Behind a 75 mm square barrel, this block (400 a year) takes a ball screw's 12 kN, both ways, from two 17 x 47 x 14 mm bearings that start 8 mm ahead of the barrel's rear face, our datum. The barrel has a 66 mm seat 6 mm deep, sealed by a 63 x 1.5 mm O-ring, a 63 mm bore and M8 threads on a 57 mm square; inside it the ball nut's flange must meet a 26 x 36 x 6 mm rubber ring 18 mm ahead of the datum and metal 16 mm ahead, with six 3.3 mm high screw heads on its 47 mm circle (level and ±45 degrees, each side), and the screw's collar is 23 mm. Behind the bearings come an M50 x 1.5 retaining ring 8 mm long, locked from below, a 48 mm coupling hub from 29 mm, clamped from below at 36.5 mm and 15.5 mm off axis, and at 45 mm a housing with a 56 mm register and M5 screws on 58 x 32 mm.

Every fit here must share one axis, so the block is milled square from 6061-T6, then its spigots, seats and thread are turned. It is anodised with the fits masked.

The 47 mm seat ends in a shoulder that touches only the outer ring; inside 40 mm it drops 0.5 mm to clear the turning one. Pull lands on this shoulder. In front of it at least 4 mm of metal remains beside the pockets for the screw heads, so shear is 12,000/(π × 47 × 4) = 20 MPa. Push goes through the M50 thread and four M8 screws, which reach 20 mm into the barrel.

The nose reaches 16 mm into the barrel and is the metal stop. The rubber stands 2 mm proud of it, in a recess widened to 41 mm so that it can bulge.

A 51 mm room clears the hub. Holes underneath reach the hub's clamp screw and take the ring's M5 lock screw. The 55.96 mm register centres the housing.

The part in CadQuery (millimetres):

```python
"""Bearing block. z runs rearward from the barrel's rear face, and y is up; places named _X count from the front flange's face."""

import math
import cadquery as cq

STROKE, SPARE, CRUSH = 200, 5, 2  # a buffer stands SPARE past each end, and metal meets when it has given CRUSH
SLIP = 0.04  # play of a spigot, off its diameter
LEAD_IN, BREAK = 0.5, 0.4
DRILL_ANGLE = 140
CLEAR = {3: 3.4, 4: 4.5, 5: 5.5, 6: 6.6, 8: 9}
CORE = {5: 4.2, 6: 5, 8: 6.8, 10: 8.5, 12: 10.2}
RELIEF_W = 3
SIDE = 75
BARREL_L = 280
TIE = 57
TIE_M = 8
SEAT_D = 66
ORING_GROOVE_D = 63.6
ORING_GROOVE_W = 2
ORING_LAND = 1.5
FLANGE_T = 25
SPIGOT_L = 5
BUSH_L = 20
BUSH_AT = 1
FRONT_BUFFER_T = 8
PISTON_L = 44
ROD_SEAT_L = 6
NUT_L = 50
NUT_FLANGE_T = 10
NUT_PCD = 47
NUT_HOLE_ANGLES = (-45, 0, 45, 135, 180, 225)
BLOCK_L, BLOCK_R = 45, 5
THRUST_BEARING = (17, 47, 14)  # 7303 B, sealed and greased for life; C 16 kN, which outlasts the ball nut
THRUST_AT = -8  # from the barrel's rear face
BLOCK_NOSE_D = 62  # its face is the rear metal stop
REAR_BUFFER_D = 36
REAR_BUFFER_T = 6
BULGE_D, BULGE_DEEP, HEAD_POCKET_D = 41, 3, 12  # room for the squeezed buffer and for the heads of the nut's screws
BLOCK_THROAT_D, RING_RELIEF_D, RING_RELIEF_DEEP = 25, 40, 0.5
RETAINER_M = 50
RETAINER_NOSE_L = 1
LOCK_M = 5
LOCK_AT = 25
BLOCK_THREAD_END, BLOCK_ROOM_D = 29, 51
REGISTER_D = 56
REGISTER_L = 3
BLOCK_CBORE_D = 14
BLOCK_CBORE_DEEP = 15
JOIN_M, JOIN_W, JOIN_H, JOIN_TAP, JOIN_DRILL = 5, 58, 32, 12, 15  # screws that hold the housing
HUB_PLUG_M = 8
HUB_PLUG_TAP = 12
SPACER_L = 2
LOCKNUT_L = 7
HUB_CLAMP_AT = 7.5
HUB_CLAMP_OFF = 15.5
BARREL_X = FLANGE_T
BLOCK_X = BARREL_X + BARREL_L
WELL_AT = BUSH_AT + BUSH_L
PISTON_X = WELL_AT + FRONT_BUFFER_T + SPARE + STROKE - ROD_SEAT_L
NUT_X = PISTON_X + PISTON_L + NUT_FLANGE_T - NUT_L
BLOCK_NOSE_AT = NUT_X + NUT_L + SPARE + CRUSH - BLOCK_X
REAR_BUFFER_AT = BLOCK_NOSE_AT + REAR_BUFFER_T - CRUSH
RETAINER_AT = THRUST_AT + 2 * THRUST_BEARING[2]
LOCKNUT_X = BLOCK_X + RETAINER_AT + SPACER_L
DRIVE_X = LOCKNUT_X + LOCKNUT_L
HUB_X = DRIVE_X
HUB_PLUG_AT = HUB_X + HUB_CLAMP_AT - BLOCK_X


def polar(r, angle):
    return r * math.cos(math.radians(angle)), r * math.sin(math.radians(angle))


def corners(w, h):
    return [(w / 2, h / 2), (-w / 2, h / 2), (-w / 2, -h / 2), (w / 2, -h / 2)]


def room(*outline):
    """A turned solid or a bore, filled to the axis, from the (diameter, z) corners of its wall."""
    points = [(0, outline[0][1]), *[(d / 2, z) for d, z in outline], (0, outline[-1][1])]
    return cq.Workplane("XZ").polyline(points).close().revolve(360, (0, 0), (0, 1))


def disc(d, z0, z1, at=((0, 0),)):
    return cq.Workplane("XY", origin=(0, 0, z0)).pushPoints(at).circle(d / 2).extrude(z1 - z0)


def tapped(m, thread, depth, z, at):
    """Blind threads, down from the face at z, that end in the drill's point."""
    core = CORE[m]
    point = core / 2 / math.tan(math.radians(DRILL_ANGLE / 2))
    hole = room((m, 0), (m, -thread), (core, -thread), (core, -depth), (0, -depth - point)) if False else (
        cq.Workplane("XZ")
        .polyline([(0, 0), (m / 2, 0), (m / 2, -thread), (core / 2, -thread), (core / 2, -depth), (0, -depth - point)])
        .close()
        .revolve(360, (0, 0), (0, 1))
    )
    return cq.Workplane("XY", origin=(0, 0, z)).pushPoints(at).eachpoint(lambda place: hole.val().moved(place), True)


def cross_hole(d, start, length):
    """A hole that runs down, along -y, from its start."""
    return cq.Workplane("XZ", origin=start).circle(d / 2).extrude(length)


TIES = corners(TIE, TIE)
JOINS = corners(JOIN_W, JOIN_H)
NUT_HOLES = [polar(NUT_PCD / 2, a) for a in NUT_HOLE_ANGLES]


def barrel_spigot(z, way):
    """The corners of a spigot for the barrel, with its O-ring groove, from its root at z."""
    d = SEAT_D - SLIP
    steps = [(d, 0), (d, ORING_LAND), (ORING_GROOVE_D, ORING_LAND), (ORING_GROOVE_D, ORING_LAND + ORING_GROOVE_W), (d, ORING_LAND + ORING_GROOVE_W), (d, SPIGOT_L - LEAD_IN), (d - 2 * LEAD_IN, SPIGOT_L)]
    return [(d, z + way * along) for d, along in steps]


BLOCK_SEAT_END = RETAINER_AT + RETAINER_NOSE_L - RELIEF_W
BLOCK_RELIEF_D = RETAINER_M + LEAD_IN
BLOCK_NOSE = [(BLOCK_NOSE_D - 2 * LEAD_IN, BLOCK_NOSE_AT), (BLOCK_NOSE_D, BLOCK_NOSE_AT + LEAD_IN), (BLOCK_NOSE_D, -SPIGOT_L)]
BUFFER_RECESS = [(BULGE_D, BLOCK_NOSE_AT), (BULGE_D, BLOCK_NOSE_AT + BULGE_DEEP), (REAR_BUFFER_D, BLOCK_NOSE_AT + BULGE_DEEP), (REAR_BUFFER_D, REAR_BUFFER_AT)]
BLOCK_END = BLOCK_L + REGISTER_L
BLOCK_REGISTER = [(REGISTER_D - SLIP - 2 * LEAD_IN, BLOCK_END), (REGISTER_D - SLIP, BLOCK_END - LEAD_IN), (REGISTER_D - SLIP, BLOCK_L)]
BLOCK_SEATS = [
    (THRUST_BEARING[1] + 2 * LEAD_IN, BLOCK_SEAT_END), (THRUST_BEARING[1], BLOCK_SEAT_END - LEAD_IN), (THRUST_BEARING[1], THRUST_AT),
    (RING_RELIEF_D, THRUST_AT), (RING_RELIEF_D, THRUST_AT - RING_RELIEF_DEEP),
    (BLOCK_THROAT_D, THRUST_AT - RING_RELIEF_DEEP), (BLOCK_THROAT_D, BLOCK_NOSE_AT),
]


def square_block(length, radius):
    """The square body, with its corners rounded and its end edges broken."""
    return (
        cq.Workplane("XY")
        .rect(SIDE, SIDE)
        .extrude(length)
        .edges("|Z")
        .fillet(radius)
        .faces("<Z or >Z")
        .edges()
        .chamfer(BREAK)
    )


block = (
    square_block(BLOCK_L, BLOCK_R)
    .union(room(*BLOCK_NOSE, *barrel_spigot(0, -1)[::-1]))
    .union(room(*BLOCK_REGISTER))
    .cut(disc(BLOCK_ROOM_D, BLOCK_THREAD_END, BLOCK_END))
    .cut(disc(RETAINER_M, BLOCK_SEAT_END, BLOCK_THREAD_END))
    .cut(disc(BLOCK_RELIEF_D, BLOCK_SEAT_END, BLOCK_SEAT_END + RELIEF_W))
    .cut(room(*BLOCK_SEATS))
    .cut(room(*BUFFER_RECESS))
    .cut(disc(HEAD_POCKET_D, BLOCK_NOSE_AT, REAR_BUFFER_AT, NUT_HOLES))
    .cut(disc(CLEAR[TIE_M], 0, BLOCK_L, TIES))
    .cut(disc(BLOCK_CBORE_D, BLOCK_L - BLOCK_CBORE_DEEP, BLOCK_L, TIES))
    .cut(tapped(JOIN_M, JOIN_TAP, JOIN_DRILL, BLOCK_L, JOINS))
    .cut(cross_hole(CORE[HUB_PLUG_M], (HUB_CLAMP_OFF, 0, HUB_PLUG_AT), SIDE))
    .cut(cross_hole(HUB_PLUG_M, (HUB_CLAMP_OFF, HUB_PLUG_TAP - SIDE / 2, HUB_PLUG_AT), HUB_PLUG_TAP))
    .cut(cross_hole(LOCK_M, (0, 0, LOCK_AT), SIDE))
)

result = block
```
